To switch on a pocket baby monitor the parent presses this button in the case's side, 30,000 a year; leaning on a flat surface must not press it. Depths are measured inward from the case's outer face, on the button's axis: the opening is 7.0 mm across, the seat behind it lies at 3.3 mm, and the guides behind that leave 9.0 mm along the case and 7.2 mm across. A 1 mm board, centred on the axis, has its edge at 7.3 mm and carries a switch whose plunger waits at 6.8 mm, 1.3 mm to one side of the axis, and needs 1.6 N over 0.3 mm; 0.4 mm must stay free before it. Two foam blocks, 3 mm thick and squeezed by 0.5 mm against the board's edge, return the button, and a thumb may push with 50 N.

A flush top answers the flat surface: the 6.6 mm cap ends level with the case and its domed edge falls 0.5 mm lower. The foam, squeezed to 2.5 mm against the board's edge, holds the flange on its seat, and the flange's thickness puts the button's back at 3.3 + 1.5 = 4.8 mm.

An oblong flange, 8.6 x 6.9 x 1.5 mm, laps the opening by 0.8 mm at each end and slides in the guides without turning. From its back a pusher reaches 1.6 mm further, to 6.4 mm, which leaves the 0.4 mm gap. There are two pushers, one to each side of the board, so the button goes in either way up. The working one's section carries 50 / (1.2 x 1.6) = 26 MPa on average, which ABS stands.

The cap is hollow, with 1.2 mm sides and a cross web that backs the pushers. All of it draws along one axis in a plain injection mould. A sunk dot, 0.35 mm deep, marks it for the finger.

CAD program (CadQuery, mm):

```python
"""Power button.

The origin lies on the button's axis at the flange's back, 4.8 mm inside the case's outer face.
Z points outward, X along the case and Y across it.
POWER_TOP, KEY_SEAT and KEY_BACK are measured outward from the middle of the 44 mm wide case.
"""

from math import radians, sqrt, tan
import cadquery as cq

WIDTH = 44
WALL = 1.6
DRAFT = 1
PIN_DRAFT = 0.6
PLAY = 0.1
KEY_D = 6.6
KEY_DOME = 0.5
POWER_TOP = WIDTH / 2
DOT_D = 1.5
SIGN_DEEP = 0.45
SIGN_SLOPE = 25
KEY_WALL = 1.2
FLANGE = 1.2
KEY_BACK = 17.2
KEY_SEAT = 18.7
POWER_FLANGE = (8.6, 6.9)
FLANGE_R = 1.5
PUSHER = (1.2, 1.6)
PUSHER_L = 1.6
PUSHER_Z = 1.5


def rib(x, y, size, tip, root):
    """A drafted rib or pad of that size at its tip."""
    grow = 2 * (root - tip) * tan(radians(DRAFT))
    return (
        cq.Workplane("XY", origin=(x, y, tip))
        .rect(*size)
        .workplane(offset=root - tip)
        .rect(size[0] + grow, size[1] + grow)
        .loft(ruled=True)
    )


def cap(d, height, dome):
    """A hollow round key with a domed face, standing on its rim."""
    r, lean = d / 2, (height - FLANGE) * tan(radians(PIN_DRAFT))
    edge = r - lean
    dome_r = (edge**2 + dome**2) / (2 * dome)
    middle = (edge / 2, height - dome_r + sqrt(dome_r**2 - (edge / 2) ** 2))
    return (
        cq.Workplane("XZ")
        .moveTo(0, height)
        .lineTo(0, height - WALL)
        .lineTo(r - KEY_WALL - lean, height - WALL)
        .lineTo(r - KEY_WALL, 0)
        .lineTo(r, 0)
        .lineTo(r, FLANGE)
        .lineTo(edge, height - dome)
        .threePointArc(middle, (0, height))
        .close()
        .revolve(360, (0, 0), (0, 1))
        .edges()
        .filter(lambda e: abs(e.Center().z - (height - dome)) < 0.01)
        .fillet(0.2)
    )


height = POWER_TOP - KEY_BACK
flange = (
    cq.Workplane("XY")
    .box(*POWER_FLANGE, KEY_SEAT - KEY_BACK, centered=(True, True, False))
    .edges("|Z")
    .fillet(FLANGE_R)
    .faces(">Z")
    .workplane()
    .hole(KEY_D - KEY_WALL)
)
button = (
    cap(KEY_D, height, KEY_DOME)
    .union(flange)
    .union(rib(0, 0, (KEY_WALL + PLAY, KEY_D - KEY_WALL), 0, height - WALL))
)
for way in (1, -1):  # two pushers, so that it goes in either way up
    button = button.union(rib(0, way * PUSHER_Z, PUSHER, -PUSHER_L, 0))

dot = cq.Solid.makeCone(
    DOT_D / 2,
    DOT_D / 2 - SIGN_DEEP * tan(radians(SIGN_SLOPE)),
    SIGN_DEEP,
    pnt=cq.Vector(0, 0, height + PLAY),
    dir=cq.Vector(0, 0, -1),
)
result = button.cut(cq.Workplane(obj=dot))
```
